- The second shaft of a lobe blower: a timing gear turns it, and it turns its rotor.
- Positions are from mid-chamber, Z positive toward the gear.
- Rotor with 40 mm bore between Z = -80.8 and 80.9, on a 12 x 8 x 140 key, located at its gear end.
- Toward the gear: 45 mm seal from Z = 86.5 to 93.5, 0.5 mm shim, 35 mm bearing from Z = 95 to 122 with nut M35x1.5, gear taper 1:10 of 32.5 mm at Z = 133 with an 8 x 7 x 14 mm key, nut M30x1.5, then a cover seal of 28 mm bore. The cover ends at Z = 175.4.
- Beyond it, a customer's light auxiliary needs a 28 x 42 mm keyed end.
- Away from the gear: sleeve of 36 mm bore to Z = -116.3, 35 mm ball bearing 17 mm wide, 28 mm seal. A service plate with a 20 mm hole pushes on a shoulder at Z = -168.
- Gas load 3.1 kN across the rotor, peak torque 69 N m.
- Quantity: 600 yearly.

No belt pulls on this shaft, so gas load governs. Spread over the rotor between bearings 233 mm apart, 3.1 kN gives about 117 N m, or 19 MPa in a 40 mm section. The bearing and gear bores therefore set the diameters, not strength. 42CrMo4 bar is turned and its seats are ground.

A 45 mm collar stops the rotor on one side and backs the shim and bearing on the other. From there each step is smaller, so every part slides on from its own end.

Past the gear nut the shaft stays 28 mm to Z = 221. That leaves 45 mm outside the cover for the 42 mm auxiliary end, with an 8 mm keyseat 36 mm long.

At the other end a 28 mm land carries the seal. It steps to a 16 mm tail, which passes the service plate's 20 mm hole and leaves room for a 2 mm fillet at the shoulder.

CAD program (FreeCAD, mm):

```python
"""Driven shaft, with Z = 0 at mid-chamber and the gear toward +Z.

Places in the constants count outward from the chamber's end faces, at Z = 81 and -81; only a key's last number counts from mid-chamber."""

import FreeCAD as App
import Part
from FreeCAD import Vector

GEAR_Z = 49.5
HUB_PROUD = 2.5
GEAR_END_GAP = 0.12
DRIVE_END_GAP = 0.23
EDGE = 0.5
LENGTH = 162
HALF = LENGTH / 2
BEARING_D = 35
BEARING_WIDTH = 17
DOUBLE_ROW_WIDTH = 27  # clamped inside and out, it holds a rotor lengthwise within 0.04
OVERSIZE = 0.01  # of k5 journals
JOURNAL_D = BEARING_D + OVERSIZE
GEAR_BEARING_Z = 14
CLAMP_Z = GEAR_BEARING_Z + DOUBLE_ROW_WIDTH
LIP_LEAD = 1.5
INNER_SEAL = (45, 62)
TAIL_SEAL = (28, 47)
SHIM = (35.1, 45, 0.5)
NUT_THREAD = 30
HUB_Z = GEAR_Z + HUB_PROUD
ROTOR_BORE, ROTOR_GRIP = 40, 0.02  # the rotor is pressed up to a collar, and a seal sleeve is pressed on behind it
PILOT_D, PILOT_LENGTH, INSET = 39.95, 20, 1  # the rotor slides onto its key before the fit bites
SLEEVE_BORE, SLEEVE_LENGTH = 36, 35.5
RING_Z = SLEEVE_LENGTH - DRIVE_END_GAP
CLIP_Z = RING_Z + BEARING_WIDTH
TAPER, TAPER_Z, TAPER_END, TAPER_GRIP = 1 / 10, 51, 68.5, 0.04  # the locknut, at 130 N m, draws the gear 0.4 up its seat
GEAR_BORE, THREAD_END, UNDERCUT, UNDERCUT_DEPTH = 32.5, 82, 3, 1.15
TAIL_D = 16
END_ROUND = 2  # at the shoulder that the service plate (PULLER) bears on
STUB_D, STUB_END = 28, 140  # ISO/R 775 shaft end, 28 x 42
STUB_KEY = (8, 7, 36, 10, 198)  # DIN 6885 keyseat, left empty on this spare end
ROTOR_KEY, GEAR_KEY, KEY_GRIP = (12, 8, 140, 15, -7), (8, 7, 14, 12, 141), 0.03  # DIN 6885
PULLER = (270, 230, 12)
PULLER_Z = 87
PULLER_TOP = PULLER_Z + PULLER[2]


def stepped(start, *steps):
    """A profile as (radius, z), from the rotor outward: each step (diameter, end, lead) closes with a lead-in of 1 in 3."""
    points = []
    for (d, end, lead), (after, *_) in zip(steps, [*steps[1:], [0]]):
        points += [(d / 2, start), (d / 2, end - 3 * lead), (max(d / 2 - lead, after / 2), end)]
        start = end
    return list(dict.fromkeys(points))


def taper_point(z):
    return (GEAR_BORE + TAPER_GRIP - TAPER * (z - HUB_Z)) / 2, z


SHOULDER_Z, ROTOR_STOP, GEAR_JOURNAL_END = GEAR_BEARING_Z - SHIM[2], GEAR_END_GAP - LENGTH, CLAMP_Z - UNDERCUT
SEATS = [(ROTOR_BORE + ROTOR_GRIP, -INSET - PILOT_LENGTH, EDGE), (PILOT_D, -INSET, EDGE), (SLEEVE_BORE + ROTOR_GRIP, RING_Z - INSET, 2 * EDGE)]
TAIL_HALF = stepped(ROTOR_STOP, *SEATS, (JOURNAL_D, CLIP_Z, EDGE), (TAIL_SEAL[0], PULLER_Z, LIP_LEAD), (TAIL_D, PULLER_TOP + 3 * EDGE, EDGE))
GEAR_HALF = stepped(-GEAR_END_GAP, (INNER_SEAL[0], SHOULDER_Z, EDGE)) + [
    (JOURNAL_D / 2, SHOULDER_Z), (JOURNAL_D / 2, GEAR_JOURNAL_END), (BEARING_D / 2, CLAMP_Z), (BEARING_D / 2, TAPER_Z - 1),
    taper_point(TAPER_Z), taper_point(TAPER_END), (NUT_THREAD / 2, TAPER_END), (NUT_THREAD / 2, THREAD_END - 1)]
STUB_HALF = GEAR_HALF + stepped(THREAD_END, (STUB_D, STUB_END, LIP_LEAD))
SHAFT_THREADS = [(NUT_THREAD, TAPER_END), (BEARING_D, GEAR_JOURNAL_END)]


def key_place(key):
    """The floor of a keyseat, on a shaft whose lobes lie along X."""
    return Vector(key[3], 0, key[4])


def make_key(key, grip=0):
    r = (key[0] - grip) / 2
    end = (key[2] - grip) / 2
    a, b = Vector(0, -r, r - end), Vector(0, -r, end - r)
    c, d = Vector(0, r, end - r), Vector(0, r, r - end)
    outline = [
        Part.LineSegment(a, b),
        Part.Arc(b, Vector(0, 0, end), c),
        Part.LineSegment(c, d),
        Part.Arc(d, Vector(0, 0, -end), a),
    ]
    face = Part.Face(Part.Wire([curve.toShape() for curve in outline]))
    return face.extrude(Vector(key[1], 0, 0)).translated(key_place(key))


points = [(r, -HALF - z) for r, z in TAIL_HALF[::-1]] + [(r, HALF + z) for r, z in STUB_HALF]
points = [(0, points[0][1]), *points, (0, points[-1][1])]
profile = Part.makePolygon([Vector(r, 0, z) for r, z in [*points, points[0]]])
part = Part.Face(profile).revolve(Vector(0, 0, 0), Vector(0, 0, 1), 360)

corner_z = -HALF - PULLER_Z
corner = [
    edge
    for edge in part.Edges
    if isinstance(edge.Curve, Part.Circle)
    and abs(edge.Curve.Radius - TAIL_D / 2) < 1e-4
    and abs(edge.Curve.Center.z - corner_z) < 1e-4
]
part = part.makeFillet(END_ROUND, corner)

for d, z in SHAFT_THREADS:
    base = Vector(0, 0, HALF + z)
    groove = Part.makeCylinder(d, UNDERCUT, base).cut(
        Part.makeCylinder(d / 2 - UNDERCUT_DEPTH, UNDERCUT, base)
    )
    part = part.cut(groove)

for key in (ROTOR_KEY, GEAR_KEY, STUB_KEY):
    part = part.cut(make_key(key, KEY_GRIP))

result = part.removeSplitter()
Part.show(result)
```
